A robot's carriage is pulled along its rail by an open-ended toothed belt. Both belt ends meet under the carriage, where they have to be held.

- Belt: AT10, 50 mm wide; its back is 2 mm thick.
- Below the belt lies a bought toothed plate, 160 x 72 mm, which takes eight teeth of each end. The belt's back stands 2 mm above the plate's face.
- The plate has six M6 threads: at 0 and ±60 mm along the belt, ±30.5 mm across it, from its centre.
- The carriage's flat underside is 17 mm above the plate's face. M6 screws come down through it into the plate.
- The pair runs in a channel 76 mm wide. At the rail's rear end two shock absorbers stand in for its walls, 75 mm apart.
- The drive pulls with up to 2 kN, in both directions.
- An M5 thread, 8 deep, is wanted in the rear end, 7 mm below the carriage.
- Dusty warehouse, 80 a year.

The teeth carry the pull as long as they cannot climb out, so this part only has to press the belt down evenly. It is a block of 6061-T6, 160 x 72 x 17 mm, milled from flat bar. Its length covers all sixteen teeth, and its width leaves 2 mm to each wall of the channel and 1.5 mm to each shock absorber.

A groove 51 mm wide runs the full length. It is 1.8 mm deep, so the 2 mm back is squeezed by 0.2 mm while the block's edges close on the toothed plate. The screws then tighten metal on metal, and the belt's creep does not loosen them.

Six plain 6.6 mm holes let the M6 screws pass from the carriage to the plate. One set of screws thus holds carriage, clamp and belt together. The M5 thread is in the rear end.

The part in CadQuery (millimetres):

```python
"""Belt clamp, drawn upside down: z = 0 is the face toward the toothed plate, z = -17 the one under the carriage. The groove takes the belt."""

import cadquery as cq

PITCH = {3: 0.5, 4: 0.7, 5: 0.8, 6: 1, 8: 1.25, 10: 1.5}
CLEARANCE = {3: 3.4, 4: 4.5, 5: 5.5, 6: 6.6, 8: 9, 10: 11}
CARRIAGE = 30
PULLEY_Z = -78
PULLEY_D = 62
RAIL_BELT = 2
RAIL_BELT_WIDTH = 50
CLAMP = (160, 72, 17)
CLAMP_SCREWS = [(x, y) for x in (-60, 0, 60) for y in (-30.5, 30.5)]
SPARE_THREAD, SPARE_THREAD_Z = (5, 8), 7  # in the rear ends of carriage and belt clamp, either side of their joint
HIGH = (True, True, False)

BELT_BACK = PULLEY_Z + PULLEY_D / 2 + RAIL_BELT  # top of the rail belt's upper run
CLAMP_GROOVE = RAIL_BELT_WIDTH + 1, BELT_BACK + CARRIAGE + CLAMP[2] - 0.2  # it squeezes the belt's back


def clamp_end_hole(body):
    """The tapped hole in the rear end, with its core drilled deeper than the thread."""
    d, depth = SPARE_THREAD
    pitch = PITCH[d]
    rear = cq.Plane(origin=(-CLAMP[0] / 2, 0, SPARE_THREAD_Z - CLAMP[2]), xDir=(0, 1, 0), normal=(-1, 0, 0))
    return (
        body.copyWorkplane(cq.Workplane(rear))
        .pushPoints([(0, 0)])
        .cboreHole(d - pitch, d, depth, depth + 3 * pitch)
    )


groove = cq.Workplane("XY", origin=(0, 0, -CLAMP_GROOVE[1])).box(CLAMP[0], *CLAMP_GROOVE, centered=HIGH)

clamp = (
    cq.Workplane("XY", origin=(0, 0, -CLAMP[2]))
    .box(*CLAMP, centered=HIGH)
    .cut(groove)
    .copyWorkplane(cq.Workplane("XY"))
    .pushPoints(CLAMP_SCREWS)
    .hole(CLEARANCE[6])
)

result = clamp_end_hole(clamp)
```
